A sliding ring is wanted, 120 a year, to lock and free six 6 mm clutch balls. Distances are along the shaft from the worm wheel's middle plane.

Engaged, it holds the balls at 20 mm, with their centres at a radius of 16.2 mm. Moved 5 mm outward, it must let the centres rise to 19 mm. There its end stops against a 42 mm flange at 33 mm; the worm wheel's face is at 7 mm. It slides on a cage of 37.8 mm, whose 44 mm flange ends at 15.5.

At peak torque the six balls together press outward with 630 N at a friction of 0.05, 380 N at 0.1 and 130 N at 0.15. In every case they must drive the ring off by themselves once it is released. A solenoid can hold it on with 85 N (90 N at its pole, less its 5 N return spring), through a fork 4 mm thick that stands at 21.6 to 25.6. The housing leaves a radius of 25.5 mm. The ring turns in gear oil while the fork stands still.

Everything hangs on the slope of the land that touches the balls. It must exceed the friction angle at 0.15, which is 8.5°, or the ring sticks. It must also stay shallow enough for the solenoid.

At 9° the push is 630 N × tan(9° - 2.9°) = 68 N at the slipperiest, against 85 N of hold. At 12° it would be about 101 N, and the clutch would open by itself. The cost is that only about 1 N is left at a friction of 0.15.

Ahead of the 2.9 mm land, a 45° ramp opens into a 44.2 mm relief. That gives the risen balls room and also clears the cage's flange. The fork runs in a groove 4.3 mm wide. The outside is 49 mm, 1 mm clear of the housing.

I turn it from 16MnCr5 and case-harden it. Land and bore are ground in one holding, so that all six balls share the load.

CAD program (build123d, mm):

```python
"""Clutch collar. Pulled toward the worm wheel, its ramp pushes the balls in and its land holds them; slid off, its relief lets them out."""

from math import cos, radians, tan
from build123d import *

BALL_D = 6
BALL_R = 16.2
BALL_Y = 20
BALL_PLAY = 0.1
LAND_LEAN = 9
CLUTCH_PLAY = 0.2
CAGE_FLANGE_D = 44
COLLAR_D, COLLAR_BORE, COLLAR_GROOVE_D, COLLAR_AT, COLLAR_END, LAND_RUN = 49, 38, 43, 7.5, 28, 0.8
FORK_Y = 21.6
FORK_T = 4


def corners(profile):
    """A turned profile's points (diameter, height, and a chamfer if there is one) as (radius, height)."""
    points = [Vector(p[0] / 2, p[1]) for p in profile]
    out = []
    for k, (given, p) in enumerate(zip(profile, points)):
        neighbours = (points[k - 1], points[(k + 1) % len(points)])
        out += [p + (q - p).normalized() * given[2] for q in neighbours] if len(given) > 2 else [p]
    return [(p.X, p.Y) for p in out]


def half_section(profile):
    with BuildSketch(Plane.XZ) as sketch:
        with BuildLine():
            Polyline(*corners(profile), close=True)
        make_face()
    return sketch.sketch


LAND_D, LAND_TAPER = 2 * (BALL_R + BALL_PLAY) + BALL_D / cos(radians(LAND_LEAN)), 2 * tan(radians(LAND_LEAN))  # round the balls; what it loses in a millimetre
LAND = [(COLLAR_BORE, BALL_Y + (LAND_D - COLLAR_BORE) / LAND_TAPER), (LAND_D + LAND_RUN * LAND_TAPER, BALL_Y - LAND_RUN)]
COLLAR_RELIEF, COLLAR_GROOVE = CAGE_FLANGE_D + CLUTCH_PLAY, (FORK_Y - 0.1, FORK_Y + FORK_T + 0.2)
CLUTCH_COLLAR = [
    (COLLAR_RELIEF, COLLAR_AT, 0.4), (COLLAR_D, COLLAR_AT, 0.4), (COLLAR_D, COLLAR_GROOVE[0]), (COLLAR_GROOVE_D, COLLAR_GROOVE[0]), (COLLAR_GROOVE_D, COLLAR_GROOVE[1]), (COLLAR_D, COLLAR_GROOVE[1]),
    (COLLAR_D, COLLAR_END, 0.3), (COLLAR_BORE, COLLAR_END, 0.4), *LAND, (COLLAR_RELIEF, LAND[1][1] - (COLLAR_RELIEF - LAND[1][0]) / 2),
]
profile = CLUTCH_COLLAR

with BuildPart() as part:
    revolve(half_section(profile), Axis.Z)

result = part.part
```
